Thumb lever for a nail clipper. Take all positions from the axis of its crossbar, with the lever folded back over the jaws.

- **Pin.** The crossbar turns in a 1.9 mm round hook, in an upright 4 mm pin whose axis is 0.85 mm behind. The pin's top, 3.5 mm across, rises 3.55 mm, and the lever must flip over it.
- **Upper jaw.** Its top face is 1.6 mm below the axis, falls 5.3 degrees toward the tail and pushes up with 28 N. That push must hold the folded lever down.
- **Rest for the tip.** 73 to 74 mm behind, 5.6 mm below.
- **Side rails.** 12.5 mm apart near the front, 11 mm at 30 mm behind, 9.4 mm at 74 mm. The tip may reach 80 mm.
- **Cutting.** Turned round and flipped over, the lever bears on the jaw behind the pin. 40 N at the tip must pull the pin with at least 430 N. The jaws need 1.9 mm of travel there, for a thumb stroke of 30 mm at most.

The upper face carries a 50 x 7 mm picture. Damp use; 500,000 yearly.

Pull and stroke together place the fulcrum. It stands 5.8 mm from the crossbar on a lever 76.6 mm long, so 40 N pulls the pin with 40 x (76.6 / 5.8 - 1) = 488 N, and the stroke is about 25 mm. At 4.5 mm the stroke would be 32.

The lever is stamped from 1.8 mm C45 and hardened: the webs beside the window see about 640 MPa. Plating and lacquer keep off rust and take the print.

The window is 4.3 mm wide and ends 5.4 mm from the crossbar, about 1 mm clear of the pin's top corner as it flips. The fulcrum is embossed just behind it, with a heel rounded to 1.2 mm that bears along a line.

Two ears reach 1.5 mm ahead of the crossbar. They touch the jaw in front of the axis, so its push turns the arm down. A 40-degree knee brings the arm back to the rest, and the arm tapers from 11.6 to about 8.6 mm to lie between the rails.

The part in FreeCAD (millimetres):

```python
"""Lever. x runs along the nose from the crossbar's axis; with the lever folded, the nose rises 29 degrees toward the tail."""

import FreeCAD as App
import Part
from FreeCAD import Vector
from math import degrees, radians, tan

LEVER_T, RIM_R = 1.8, 0.5
EAR_L, EAR_W, EAR_R = 1.5, 12.2, 1.3
RECESS_L, RECESS_W, RECESS_FLAT = 0.6, 8.6, 5
NOSE_L = 10.3
KNEE_R, KNEE_ANGLE, KNEE_W = 2.7, 40, 11.6
ARM_L, ARM_R, ARM_BULGE, TIP_R = 66.3, 1000, 0.2, 4.3
WINDOW_L, WINDOW_W, WINDOW_R = 5.4, 4.3, 0.9
FULCRUM_X, FULCRUM_H, FULCRUM_W, FULCRUM_CORNER = 5.8, 1.6, 5.4, 1
FULCRUM_ANGLE, FULCRUM_FLANK, FULCRUM_BLEND, HEEL_R = 24, 52, 1.5, 1.2
FULCRUM_T, BAR_D = 1.5, 1.7
Y, Z = Vector(0, 1, 0), Vector(0, 0, 1)
ARM = App.Placement(
    Vector(NOSE_L, 0, -LEVER_T / 2 - KNEE_R), App.Rotation(Y, KNEE_ANGLE)
) * App.Placement(Vector(0, 0, KNEE_R), App.Rotation())


def slope(angle):
    return tan(radians(angle))


def both_sides(*half):
    return [*[(x, -y) for x, y in half], *reversed(half)]


def edges_along(shape, axis):
    """The straight edges parallel to that axis."""
    return [
        edge
        for edge in shape.Edges
        if edge.Length - abs((edge.Vertexes[-1].Point - edge.Vertexes[0].Point).dot(axis)) < 1e-6
    ]


def bulged(start, end, bulge):
    """An arc that bulges to the left of its chord."""
    chord = end - start
    left = Vector(-chord.y, chord.x, 0).normalize()
    return Part.Arc(start, (start + end) * 0.5 + left * bulge, end).toShape()


def rounded_rect(length, width, radius, z):
    x, y = length / 2 - radius, width / 2 - radius
    corners = [
        Part.makeCircle(radius, Vector(cx, cy, z), Z, angle, angle + 90)
        for cx, cy, angle in ((x, y, 0), (-x, y, 90), (-x, -y, 180), (x, -y, 270))
    ]
    edges = []
    for corner, following in zip(corners, corners[1:] + corners[:1]):
        side = Part.makeLine(corner.Vertexes[-1].Point, following.Vertexes[0].Point)
        edges += [corner, side]
    return Part.Wire(edges)


def fulcrum(depth):
    """The embossed hood, at that depth under its own outer face. Its round heel bears on the upper jaw along a line."""
    inset = depth * slope(FULCRUM_FLANK / 2)
    width = FULCRUM_W - 2 * inset
    height = LEVER_T * 2
    spread = height * slope(90 - FULCRUM_FLANK)
    top = rounded_rect(NOSE_L, width, FULCRUM_CORNER, 0)
    base = rounded_rect(
        NOSE_L + 2 * spread, width + 2 * spread, FULCRUM_CORNER + spread, -height
    )
    hood = Part.makeLoft([top, base], True, True)
    hood = hood.makeFillet(HEEL_R, edges_along(hood, Y))
    hood.Placement = App.Placement(
        Vector(FULCRUM_X, 0, LEVER_T / 2 + FULCRUM_H), App.Rotation(Y, FULCRUM_ANGLE)
    ) * App.Placement(Vector(inset + NOSE_L / 2, 0, -depth), App.Rotation())
    floor = -LEVER_T / 2 if depth else LEVER_T / 2
    above = Part.makeBox(
        4 * NOSE_L, 2 * KNEE_W, KNEE_W, Vector(-2 * NOSE_L, -KNEE_W, floor)
    )
    return hood.common(above)


def formed_lever():
    """The lever as bent and coined, without window and crossbar."""
    section = Part.Face(
        Part.makePolygon(
            [
                Vector(0, -KNEE_W / 2, 0),
                Vector(0, KNEE_W / 2, 0),
                Vector(0, KNEE_W / 2, LEVER_T),
                Vector(0, -KNEE_W / 2, LEVER_T),
                Vector(0, -KNEE_W / 2, 0),
            ]
        )
    )
    # arm, slightly bowed
    arm = section.revolve(Vector(0, 0, ARM_R), -Y, degrees(ARM_L / ARM_R) + 1)
    # its taper and round tip
    root_left, root_right = Vector(0, KNEE_W / 2, 0), Vector(0, -KNEE_W / 2, 0)
    tip_left, tip_right = Vector(ARM_L - TIP_R, TIP_R, 0), Vector(ARM_L - TIP_R, -TIP_R, 0)
    flank = bulged(root_left, tip_left, ARM_BULGE)
    tip_angle = flank.tangentAt(flank.LastParameter).getAngle(-Y)
    outline = Part.Wire(
        [
            flank,
            bulged(tip_left, tip_right, TIP_R * tan(tip_angle / 2)),
            bulged(tip_right, root_right, ARM_BULGE),
            Part.makeLine(root_right, root_left),
        ]
    )
    outline.translate(Z * -KNEE_W)
    outline = Part.Face(outline).extrude(Z * (2 * KNEE_W))
    knee = section.revolve(Vector(0, 0, -KNEE_R), -Y, KNEE_ANGLE)
    bent = arm.common(outline).fuse(knee)
    bent.Placement = ARM
    # nose with its two ears
    points = [
        Vector(x, y, -LEVER_T / 2)
        for x, y in both_sides(
            (RECESS_L - EAR_L, RECESS_FLAT / 2),
            (-EAR_L, RECESS_W / 2),
            (-EAR_L, EAR_W / 2),
            (NOSE_L, KNEE_W / 2),
        )
    ]
    nose = Part.Face(Part.makePolygon(points + points[:1])).extrude(Z * LEVER_T)
    nose = nose.makeFillet(
        EAR_R,
        [edge for edge in edges_along(nose, Z) if edge.Vertexes[0].X < NOSE_L - 0.1],
    )
    lever = bent.fuse(nose)

    # the outer edges of the top faces
    up = ARM.Rotation.multVec(Z) + Z
    top = []
    for face in lever.Faces:
        u0, u1, v0, v1 = face.ParameterRange
        if face.normalAt((u0 + u1) / 2, (v0 + v1) / 2).dot(up) > 1:
            top += face.Edges
    rim = [edge for edge in top if sum(edge.isSame(other) for other in top) == 1]
    lever = lever.makeFillet(RIM_R, rim)

    hood_foot = App.BoundBox(
        0, -KNEE_W / 2, LEVER_T / 2 - 0.1,
        NOSE_L - 0.1, KNEE_W / 2, LEVER_T / 2 + 0.1,
    )
    lever = lever.fuse(fulcrum(0))
    lever = lever.makeFillet(
        FULCRUM_BLEND, [edge for edge in lever.Edges if hood_foot.isInside(edge.BoundBox)]
    )
    return lever.cut(fulcrum(FULCRUM_T))  # the emboss's hollow


window = Part.makeBox(
    2 * WINDOW_L, WINDOW_W, 4 * LEVER_T, Vector(-WINDOW_L, -WINDOW_W / 2, -2 * LEVER_T)
)
window = window.makeFillet(WINDOW_R, edges_along(window, Z))
crossbar = Part.makeCylinder(BAR_D / 2, WINDOW_W, Vector(0, -WINDOW_W / 2, 0), Y)

result = formed_lever().cut(window).fuse(crossbar).removeSplitter()
Part.show(result)
```
